This is the top piece of a gripper head that hangs from a central guide bush; it passes the head's weight to the bush. The datum is the top face of the air block it sits on.
- The guide bush, 17.96 mm in diameter, stands 10 mm above the datum. This part rests on its end.
- A stem of 11.96 mm runs through on the axis, slides 10 mm and must not be touched.
- Four M3 screws come up from below on a radius of 13.5 mm, 90° apart, and reach 4.5 mm above the datum. They clamp the whole stack.
- Load: 18 N, pulling down on the screws.
- Straight keys pass from above outside a 39 mm circle.
- At full travel the wrist comes down to 32 mm above the datum.
- Quantity: 400 a year.

The seat, the stem's hole and the outside share one axis, so the collar is turned from 6061: seat and rim first, then the outside. The screw holes are tapped on the mill.

The 18 mm seat is 10 mm deep, so its floor lands on the bush's end and carries the load. Above it 5 mm of metal remains, with a 12.4 mm hole that clears the stem by about 0.2 mm all round.

At 36 mm across it stays inside the path of the keys, and at 15 mm high it is well clear of the wrist. The outside is a cone from the 5 mm rim up to an 18 mm neck. That takes off metal where none is needed but keeps enough over the M3 holes, which are blind: tapped 5.3 mm deep for 4.5 mm of screw.

CAD program (FreeCAD, mm):

```python
"""Collar."""

import math
import FreeCAD as App
import Part
from FreeCAD import Vector

PITCH = {2.5: 0.45, 3: 0.5, 4: 0.7, 5: 0.8, 6: 1.0}  # ISO metric coarse
LEAD_IN = 0.5  # chamfer on the seat's mouth and the rim's lower edge
TIE = 3
TIE_R = 13.5
TIE_TAP = 5.3
TIE_DRILL = 6.2
COLLAR_D, COLLAR_H, COLLAR_RIM, COLLAR_NECK_D, COLLAR_CONE_TOP, COLLAR_TOP_CHAMFER, COLLAR_BLEND = 36, 15, 5, 18, 12, 0.6, 2
COLLAR_HOLE = 12.4
BUSH_SEAT = 18
BUSH_IN_COLLAR = 10


def polar(radius, angle):
    return radius * math.cos(math.radians(angle)), radius * math.sin(math.radians(angle))


def rounded(corners):
    """A polygon on the XZ plane; a corner's third number is its radius."""
    points = [Vector(c[0], 0, c[1]) for c in corners]
    bends = []
    for i, (u, v, *radius) in enumerate(corners):
        corner = points[i]
        if radius:
            r = radius[0]
            back = (points[i - 1] - corner).normalize()
            ahead = (points[(i + 1) % len(points)] - corner).normalize()
            half = back.getAngle(ahead) / 2
            start = corner + back * (r / math.tan(half))
            middle = corner + (back + ahead).normalize() * (r / math.sin(half) - r)
            end = corner + ahead * (r / math.tan(half))
            bends.append((start, middle, end))
        else:
            bends.append((corner,))
    edges = []
    for i, bend in enumerate(bends):
        edges.append(Part.LineSegment(bends[i - 1][-1], bend[0]).toShape())
        if len(bend) == 3:
            edges.append(Part.Arc(*bend).toShape())
    return Part.Face(Part.Wire(edges))


def drill(d, depth, x, y):
    """A drilled hole with its 118 degree point, up from the underside."""
    point = d / 2 / math.tan(math.radians(59))
    return [Part.makeCylinder(d / 2, depth, Vector(x, y, 0)),
            Part.makeCone(d / 2, 0, point, Vector(x, y, depth))]


def tap(d, depth, drilled, x, y):
    """A tapped hole, up from the underside."""
    return drill(d - PITCH[d], drilled, x, y) + [Part.makeCylinder(d / 2, depth, Vector(x, y, 0))]


def sink(d, depth):
    """A flat-bottomed hole on the axis, up from the underside."""
    return Part.makeCylinder(d / 2, depth)


def lead_in(d, size=LEAD_IN):
    """The chamfer on a hole's mouth in the underside."""
    return Part.makeCone(d / 2 + size, d / 2, size)


TIES = [polar(TIE_R, 90 * k) for k in range(4)]
COLLAR_PROFILE = [(COLLAR_NECK_D / 2 - COLLAR_TOP_CHAMFER, COLLAR_H), (COLLAR_NECK_D / 2, COLLAR_H - COLLAR_TOP_CHAMFER),
                  (COLLAR_NECK_D / 2, COLLAR_CONE_TOP, COLLAR_BLEND), (COLLAR_D / 2, COLLAR_RIM, COLLAR_BLEND), (COLLAR_D / 2, LEAD_IN)]

profile = rounded([(0, COLLAR_H), *COLLAR_PROFILE, (COLLAR_D / 2 - LEAD_IN, 0), (0, 0)])
collar = profile.revolve(Vector(0, 0, 0), Vector(0, 0, 1), 360)

holes = [sink(COLLAR_HOLE, COLLAR_H), sink(BUSH_SEAT, BUSH_IN_COLLAR), lead_in(BUSH_SEAT)]
for x, y in TIES:
    holes += tap(TIE, TIE_TAP, TIE_DRILL, x, y)

result = collar.cut(holes).removeSplitter()
Part.show(result)
```
